In a micro servo's gear train this wheel takes the drive from an 8-tooth hardened pinion and turns at a quarter of its speed. The pinion is module 0.3, 20 degrees, shifted outward by 0.6 module, on an axis 6.0 mm away. The wheel is fixed to a hardened steel hub 2.625 mm in diameter, against a shoulder 1.45 mm above the wheel below; the next wheel's underside is 1.9 mm above that same face. Side walls leave 10.1 mm across, centred on the axis. At stall it passes 32 mN m, in grease, and backlash counts because the servo may have only 1 degree of play. The gear cutters' finest hob is module 0.3. Make 50,000 a year.

A quarter of the speed from 8 teeth means 32 teeth, and at module 0.3 a standard wheel would be 10.2 mm across, wider than the room. Shifting its teeth inward by 0.6 module matches the pinion, keeps the 6.0 mm centres and brings the tips to 9.84 mm.

The tooth force is 32 / 4.8 = 6.7 N. On a 1.0 mm face brass C360 carries that, and it turns, reams and hobs quickly. The face leaves 0.45 mm to the wheels above and below.

The bore is reamed to 2.6 mm, so the hub presses in 0.025 mm tight and needs no key. A 0.1 mm lead-in at the upper end starts the hub straight. Teeth are thinned by 0.02 mm for backlash, no more, since every bit shows as play at the output.

The model, in build123d:

```python
"""Wheel B. It stands on z = 0, its underside, which is 0.45 mm above the wheel below."""

import math
from collections import namedtuple
from build123d import *

Gear = namedtuple("Gear", "teeth shift topping backlash")
MODULE, PRESSURE_ANGLE = 0.3, 20  # the gear cutters' finest hob
BACKLASH = 0.02
WHEEL_B = Gear(32, -0.6, 0, BACKLASH)
FACE_B = 1.0
SPIGOT_B = 2.6
BREAK = 0.1


def polar(radius, degrees):
    return radius * math.cos(math.radians(degrees)), radius * math.sin(math.radians(degrees))


def tip_diameter(gear):
    return MODULE * (gear.teeth + 2 + 2 * gear.shift - 2 * gear.topping)


def rims(part, z, radius, x=0.0):
    """The circular edges of that radius at height z, about an axis on the centre line."""
    return [e for e in part.edges().filter_by(GeomType.CIRCLE) if abs(e.radius - radius) < 0.02 and (e.arc_center - Vector(x, 0, z)).length < 0.001]


def toothed(gear, root_r=0.0):
    """The outline of a spur gear, with a tooth on +x and that radius at the foot of each flank."""
    alpha = math.radians(PRESSURE_ANGLE)
    pitch = MODULE * gear.teeth / 2
    base, tip = pitch * math.cos(alpha), tip_diameter(gear) / 2
    root = pitch + MODULE * (gear.shift - 1.25)
    thickness = MODULE * (math.pi / 2 + 2 * gear.shift * math.tan(alpha)) - gear.backlash

    def half_angle(radius):
        roll = math.acos(min(base / radius, 1))
        return math.degrees(thickness / (2 * pitch) + math.tan(alpha) - alpha - math.tan(roll) + roll)

    radii = [root + (tip - root) * k / 5 for k in range(6)]
    step = 360 / gear.teeth
    with BuildSketch() as outline:
        with BuildLine():
            for middle in (k * step for k in range(gear.teeth)):
                rising = [polar(r, middle - half_angle(r)) for r in radii]
                falling = [polar(r, middle + half_angle(r)) for r in reversed(radii)]
                Spline(rising)
                ThreePointArc(rising[-1], polar(tip, middle), falling[0])
                Spline(falling)
                ThreePointArc(falling[-1], polar(root, middle + step / 2), polar(root, middle + step - half_angle(root)))
        make_face()
        if root_r:
            fillet([v for v in outline.vertices() if Vector(v).length < root + 0.001], root_r)
    return outline.sketch


gear = WHEEL_B
face = FACE_B
bore = SPIGOT_B

with BuildPart() as disc:
    extrude(toothed(gear), amount=face)
    Hole(bore / 2)
    chamfer(rims(disc, face, bore / 2), BREAK)

result = disc.part
```
